The end of a vehicle's cabinet is closed by a cover that carries the screen and the operator panel. Positions are across and up from the middle of its opening.
- Opening: 458 x 462 mm, corner radius 46, in a wall whose face is the datum for depth.
- Frame: bars 43 mm behind that face, with 5 mm holes at (±170, -184) and (±170, 178).
- A flat metal facing of 362 x 418 x 2 mm, its middle at (0, -3), lies on the cover, with M4 studs in line with the frame's holes.
- Screen: body 224 x 160 at (0, 69), M4 studs at (±119, 0) and (±119, 138).
- Operator panel: body 116 x 112 at (0, -129), studs at (±65, -169) and (±65, -89).
- Both weigh about 2 kg together. A struck stop button gives 100 N.
- It may stand out by up to 60 mm.
- 60 a year, wiped daily.

At 60 a year a thermoforming mould pays and an injection mould doesn't, so this is 3 mm ABS, routed and painted. The shape is a shallow pillow that stands 20 mm proud of the wall. Its flanks lean by more than 35° on every side, so it leaves the mould easily, and the bulge stiffens a sheet that would drum if it were flat.

The flat top is 366 x 422 mm, which leaves the metal facing a margin of 2 mm. The facing takes the units' weight and the blow on the stop button. The studs clamp the ABS between facing and nuts, or between facing and the spacers to the frame's bars.

The two windows, 226 x 162 and 118 x 114 mm, clear the units' bodies by 1 mm. All twelve stud holes are 4.5 mm. The outline of 456 x 460 mm leaves a gap of 1 mm in the opening.

The part in build123d (millimetres):

```python
"""Front panel. X runs across, Z up and -Y out of the cabinet; the opening's middle is at X 0, Z 594, and the wall's face at Y -303.
With front = False the same code makes the panel for the cabinet's rear end, which has vents and a switch in place of the two units."""

import math
from collections import namedtuple
from functools import cache
from build123d import *

SHELL = 3
WALL_Y = 303
PANEL_X, PANEL_Z, PANEL_ROUND, PLATEAU_Y = 228, (364, 824), 45, 323
FASCIA_X = 181
FASCIA_Z = (382, 800)
FASCIA_ROUND = 30
SCREEN, SCREEN_Z, CONSOLE, CONSOLE_Z = (126, 94), 663, (72, 65), 465  # half sizes of the units' bezels, which are wider than their bodies, and heights of their middles
BUTTON_HOLE = 22.3
ARM_RELEASE_AT = (-60, 590)  # on the rear panel
STUD_X = 170
END_BAR_Z = (410, 772)
CLEARANCE = {1.6: 1.8, 2.5: 2.9, 3: 3.4, 4: 4.5, 5: 5.5, 6: 6.6, 8: 9, 10: 11}
COUNTERBORE = {1.6: 3.3, 2.5: 5, 3: 6.5, 4: 8, 5: 10, 6: 11, 8: 15}
UP = (0, 0, 1)
RIGHT = (1, 0, 0)
BACK = (0, 1, 0)
CUT = Mode.SUBTRACT
Drilling = namedtuple("Drilling", "at along d depth blind tap tap_depth sink bore seat ream pitch", defaults=(False, 0, 0, 0, 0, 0, False, 0))


def clear(m, at, along, depth, sink=None, bore=0):
    """A screw's clearance hole; sink: how far a countersunk head lies under the face; bore: the depth of a counterbore."""
    return Drilling(at, along, CLEARANCE[m], depth, sink=0 if sink is None else round(2.24 * m + 2 * sink, 2), bore=COUNTERBORE[m] if bore else 0, seat=bore or sink or 0)


def slope(angle):
    return math.tan(math.radians(angle))


def corners(x, y):
    return [(-x, -y), (x, -y), (x, y), (-x, y)]


def outline(points, plane=Plane.XY):
    """A sketch through corners (u, v) or (u, v, radius)."""
    spots = [Vector(*p[:2]) for p in points]
    runs = []
    for k, p in enumerate(points):
        here, r = spots[k], p[2] if len(p) > 2 else 0
        back, on = (spots[k - 1] - here).normalized(), (spots[(k + 1) % len(spots)] - here).normalized()
        half = math.radians(back.get_angle(on)) / 2
        runs.append([here + back * (r / math.tan(half)), here + (back + on).normalized() * (r / math.sin(half) - r), here + on * (r / math.tan(half))] if r else [here])
    with BuildSketch(plane) as sketch:
        with BuildLine():
            for run, following in zip(runs, runs[1:] + runs[:1]):
                if len(run) == 3:
                    ThreePointArc(*run)
                if (following[0] - run[-1]).length > 1e-6:
                    Line(run[-1], following[0])
        make_face()
    return sketch.sketch


def oblong(u0, u1, v0, v1, r=0):
    return [(u0, v0, r), (u1, v0, r), (u1, v1, r), (u0, v1, r)]


def across(axis, at):
    """The sketch plane square to an axis: (y, z) across X, (x, z) across Y, (x, y) across Z."""
    return {"X": Plane.YZ.offset(at), "Y": Plane.XZ.offset(-at), "Z": Plane.XY.offset(at)}[axis]


def prism(points, start, end, axis="Z", mode=Mode.ADD):
    extrude(outline(points, across(axis, start)), amount=end - start, dir={"X": RIGHT, "Y": BACK, "Z": UP}[axis], mode=mode)


def rod(d, at, start, end, axis="Z", mode=Mode.ADD):
    with BuildSketch(across(axis, start)) as disc:
        with Locations(at):
            Circle(d / 2)
    extrude(disc.sketch, amount=end - start, dir={"X": RIGHT, "Y": BACK, "Z": UP}[axis], mode=mode)


def turned(profile, axis="Z", mode=Mode.ADD):
    """Revolves a half section of (radius, length[, corner radius]) about X or Z."""
    if axis == "X":
        revolve(outline([(p[1], p[0], *p[2:]) for p in profile]), Axis.X, mode=mode)
    else:
        revolve(outline(profile, Plane.XZ), Axis.Z, mode=mode)


@cache
def hole_shape(d, depth, blind, tap, tap_depth, sink, bore, seat):
    r, lead = (tap or d) / 2, -0.5
    mouth = [(sink / 2, lead), (sink / 2, 0), (r, sink / 2 - r)] if sink else [(bore / 2, lead), (bore / 2, seat), (r, seat)] if bore else [(r, lead)]
    floor = [(r, tap_depth), (d / 2, tap_depth), (d / 2, depth)] if tap and blind else [(r, depth)]
    with BuildPart() as part:
        turned([(0, lead), *mouth, *floor, (0, depth + (d / 2 / slope(59) if blind else 0))])
    return part.part


def drill(holes):
    add([hole_shape(*h[2:-2]).moved(Plane(h.at, z_dir=h.along).location) for h in holes], mode=CUT)


def panel_outline(more=0):
    return oblong(-PANEL_X - more, PANEL_X + more, PANEL_Z[0] - more, PANEL_Z[1] + more, PANEL_ROUND + more)


PANEL_BACK = WALL_Y - 2


def panel_body(inset=0, beyond=0):
    """The pillow from its rim to the flat that carries the fascia; beyond carries its flanks on behind the rim."""
    rise = PLATEAU_Y - PANEL_BACK
    rim, flat = (PANEL_X + 3, 1.5 - PANEL_Z[0], PANEL_Z[1] + 1.5, PANEL_ROUND), (FASCIA_X + 2, 2 - FASCIA_Z[0], FASCIA_Z[1] + 2, FASCIA_ROUND + 2)
    sections = []
    for y in (PANEL_BACK - beyond, PLATEAU_Y - inset):
        x, low, high, r = (a + (b - a) * (y - PANEL_BACK) / rise - inset * math.hypot(1, (b - a) / rise) for a, b in zip(rim, flat))
        sections.append(outline(oblong(-x, x, -low, high, r), across("Y", -y)))
    with BuildPart() as part:
        loft(sections, ruled=True)
    return part.part


def fascia_openings():
    return [oblong(14 - SCREEN[0] - 1, SCREEN[0] - 13, SCREEN_Z - SCREEN[1] + 13, SCREEN_Z + SCREEN[1] - 13, 6.5), oblong(13 - CONSOLE[0], CONSOLE[0] - 13, CONSOLE_Z - CONSOLE[1] + 8, CONSOLE_Z + CONSOLE[1] - 8, 6.5)]


def bezel_studs(half):
    return corners(half[0] - 7, half[1] - 25)


def bezel_bolts():
    return [(x, z + v) for half, z in ((SCREEN, SCREEN_Z), (CONSOLE, CONSOLE_Z)) for x, v in bezel_studs(half)]


def panel_studs():
    return [(s * STUD_X, z) for s in (-1, 1) for z in END_BAR_Z]


def rear_vents():
    """Air inlet."""
    return [oblong(-110, 110, z - 4, z + 4, 3.9) for z in range(640, 741, 20)]


def panel_holes(front):
    return [clear(4, (x, -PLATEAU_Y, z), BACK, SHELL) for x, z in panel_studs() + (bezel_bolts() if front else [])]


front = True

with BuildPart() as part:
    add(panel_body())
    add(panel_body(SHELL, 1), mode=CUT)
    prism(panel_outline(), -PLATEAU_Y, -PANEL_BACK, "Y", Mode.INTERSECT)
    for opening in fascia_openings() if front else rear_vents():
        prism(opening, -PLATEAU_Y - 1, -PANEL_BACK, "Y", CUT)
    if not front:
        rod(BUTTON_HOLE, ARM_RELEASE_AT, -PLATEAU_Y - 1, -PANEL_BACK, "Y", CUT)
    drill(panel_holes(front))

result = part.part
```
